- Keeps dust and fuel off the battery and receiver of a model racing buggy.
- Datum: centre of the box on the floor plate; x forward, y left.
- Battery: 51 × 30 × 30 mm, 120 g. The receiver, 33 × 22 × 12.5 mm and 15 g, lies on it. Each sits on foam tape 1 mm thick.
- Floor plate: 3 mm; two M3 × 10 screws come up through it at x ±16, y 15.5.
- Lid: flat, with a 2 mm lip that hangs inside the rim, except for a gap at the leads, y −12 to −2; two M3 screws at (−14, −24) and (22, 24).
- Eight leads of 1.1 mm leave at the top of the front end, y −12 to −2. Their plugs are already on.
- Landings reach 29 g, about 40 N from the contents.
- 3,000 boxes a year.

The contents stack to 44.5 mm, so the box is 49 mm high with a 2 mm floor. Outside it is 58 × 43 mm. The battery lies to one side and leaves room for the two screw bosses on the other.

I mould it in plain nylon, which stands fuel and knocks. Walls are 2 mm with half a degree of draft inside and out, so they stay even.

The floor screws enter blind bosses: 8 mm of hole under 1 mm of nylon, so no dirt follows them. The lid's screws go into ears outside the walls, for the same reason.

The leads leave through a notch in the rim, 10 mm wide and 1.6 mm deep, where they lie side by side. A closed hole would have to pass the plugs and would need a side core; the notch needs neither. There is no gasket, so the box is not watertight.

The part in FreeCAD (millimetres):

```python
"""Radio box."""

import FreeCAD as App
import Part
from FreeCAD import Vector
from math import radians, tan

DRAFT = 1
PILOT = 2.5
BOX = (58, 43, 49)
BOX_SCREWS = [(-16, 15.5), (16, 15.5)]
BOX_EARS = [(-14, -24), (22, 24)]
NOTCH = ((-12, -2), 1.6)


def boss(start, end, d):
    """A round feature with draft."""
    way = Vector(*end) - Vector(*start)
    d_end = d - 2 * tan(radians(DRAFT)) * way.Length
    return Part.makeCone(d / 2, d_end / 2, way.Length, Vector(*start), way)


def rounded(length, width, radius, z):
    """A rectangular wire with rounded corners."""
    x, y = length / 2 - radius, width / 2 - radius
    centres = [(x, y), (-x, y), (-x, -y), (x, -y)]
    arcs = [
        Part.makeCircle(radius, Vector(cx, cy, z), Vector(0, 0, 1), 90 * i, 90 * (i + 1))
        for i, (cx, cy) in enumerate(centres)
    ]
    edges = []
    for arc, following in zip(arcs, arcs[1:] + arcs[:1]):
        edges += [arc, Part.makeLine(arc.Vertexes[-1].Point, following.Vertexes[0].Point)]
    return Part.Wire(edges)


def tapered(length, width, radius, depth):
    """A rounded block that narrows upwards from the XY plane."""
    inset = depth * tan(radians(DRAFT / 2))
    outline = rounded(length, width, radius, 0)
    end = rounded(length - 2 * inset, width - 2 * inset, radius - inset, depth)
    return Part.makeLoft([outline, end], True, True)


length, width, height = BOX

# drawn with the open side down, then turned over
box = (
    tapered(length, width, 4, height)
    .cut(tapered(length - 4, width - 4, 2, height - 2))
    .rotated(Vector(0, 0, 0), Vector(1, 0, 0), 180)
    .translated(Vector(0, 0, height))
)

for x, y in BOX_SCREWS:
    box = box.fuse(boss((x, y + 0.7, 1), (x, y + 0.7, 9), 7.8))
for x, y in BOX_SCREWS:
    box = box.cut(Part.makeCylinder(PILOT / 2, 8, Vector(x, y, 0)))

for x, y in BOX_EARS:
    box = box.fuse(boss((x, y, height), (x, y, height - 8), 7))
for x, y in BOX_EARS:
    box = box.cut(Part.makeCylinder(PILOT / 2, 8, Vector(x, y, height - 8)))

(y_min, y_max), depth = NOTCH
notch = Part.makeBox(4, y_max - y_min, depth, Vector(length / 2 - 3, y_min, height - depth))
box = box.cut(notch)  # the leads pass here

result = box.removeSplitter()
Part.show(result)
```
